- Holds the lower end of a vertical ball screw in a focusing slide, and stops the slide if it overruns.
- Datum: the screw's axis, at the face toward the slide; x runs away from the slide.
- Bearing: 10 x 26 x 8, starting at x 0. It must slide as the screw warms. Shaft and circlip end at x 12.
- Base: a channel floor 34 behind the axis, 86 wide inside, ending at x 39. It has M4 threads at x 7 and 6 mm pins at x 22, both 24 each side of the axis.
- Cover strip: its back lies 21 in front of the axis, with M4 screws at x 30, 24 each side.
- Overrun: four M5 screw heads, on a 26.8 mm square round the axis, strike the face with up to 4300 N.
- Room for tools: from the front only.
- 60 a year.

The overrun load sets this part, since the bearing itself only steadies the screw. I mill it from a solid 6061 block, 37 x 62 x 55, tumble and anodise it.

The blow acts 34 above the base and tips the block about its far edge at x 37. The screws at x 7 have a 30 mm lever: 4300 x 34/30/2 = 2440 N each, or 278 MPa in an M4, which a high-strength screw bears. The two pins take the shear.

The 26 mm seat is 9 deep for a bearing 8 wide, so the outer ring can move. Behind it a 22 mm bore leaves a 2 mm shoulder and room for the circlip. The struck heads land outside the seat, on solid metal.

The base screws sit in deep counterbores, 20.5 down from the front, so 40 mm screws reach the channel. Two blind M4 threads take the cover.

The model, in CadQuery:

```python
"""Z tail support."""

import math
import cadquery as cq

PITCH = {3: 0.5, 4: 0.7, 5: 0.8, 6: 1, 8: 1.25, 16: 2}
TAP_DRILL = {3: 2.5, 4: 3.3, 5: 4.2, 6: 5, 8: 6.8, 16: 14}
CLEARANCE = {3: 3.4, 4: 4.5, 5: 5.5, 6: 6.6, 8: 9}
COUNTERBORE = {3: 6.5, 4: 7.8, 5: 9.5, 6: 11, 8: 14.5}
LEAD_IN = 0.5


def both(x, y):
    return [(x, -y), (x, y)]


SHEET = 2  # thickness of the cover strip
Z_SCREW_Y = -40
Z_CHANNEL = (98, 58, 6)
Z_SEAT = -Z_CHANNEL[2]
Z_TAIL_BEARING = (10, 26, 8)
Z_BLOCK_HALF = 31
Z_COVER_Y = -61
Z_AXIS_HEIGHT = Z_SEAT - Z_SCREW_Y
Z_FRONT = Z_SCREW_Y - Z_COVER_Y
Z_TAIL = 37
Z_TAIL_SCREWS = both(7, 24)
Z_TAIL_DOWELS = both(22, 24)
Z_COVER_SCREWS = both(Z_TAIL - 7, 24)


def thread_depth(d, length, grip):
    return math.ceil(2 * (length - grip + 1.5 * PITCH[d])) / 2


def make_z_tail_support():
    axis = cq.Workplane("YZ")
    front = cq.Workplane("XY", origin=(0, 0, Z_FRONT))
    joint = cq.Workplane(cq.Plane(origin=(0, 0, -Z_AXIS_HEIGHT), xDir=(1, 0, 0), normal=(0, 0, -1)))

    tail = cq.Workplane("XY", origin=(0, 0, -Z_AXIS_HEIGHT)).box(
        Z_TAIL, 2 * Z_BLOCK_HALF, Z_AXIS_HEIGHT + Z_FRONT, centered=(False, True, False)
    )

    # A bore with a lead-in chamfer.
    tail = tail.copyWorkplane(axis).circle(Z_TAIL_BEARING[1] / 2).cutBlind(Z_TAIL_BEARING[2] + 1)
    tail = tail.faces("<X").edges("%CIRCLE").chamfer(LEAD_IN)
    tail = tail.copyWorkplane(axis).circle((Z_TAIL_BEARING[1] - 4) / 2).cutBlind(Z_TAIL)

    # Clearance holes, counterbored where the heads are sunk.
    tail = tail.copyWorkplane(front).pushPoints(Z_TAIL_SCREWS).cboreHole(CLEARANCE[4], COUNTERBORE[4], 20.5)

    # Tapped holes: blind with the drill two pitches deeper than the thread.
    depth = thread_depth(4, 8, SHEET)
    tail = tail.copyWorkplane(front).pushPoints(Z_COVER_SCREWS).hole(4, depth)
    tail = tail.copyWorkplane(front).pushPoints(Z_COVER_SCREWS).hole(TAP_DRILL[4], depth + 2 * PITCH[4])

    # H7 dowel holes
    depth = 1 + 16 - Z_CHANNEL[2]
    tail = tail.copyWorkplane(joint).pushPoints(Z_TAIL_DOWELS).hole(6, depth)
    tail = tail.copyWorkplane(joint).pushPoints(Z_TAIL_DOWELS).hole(6 - 0.2, depth + 1)
    return tail


result = make_z_tail_support()
```
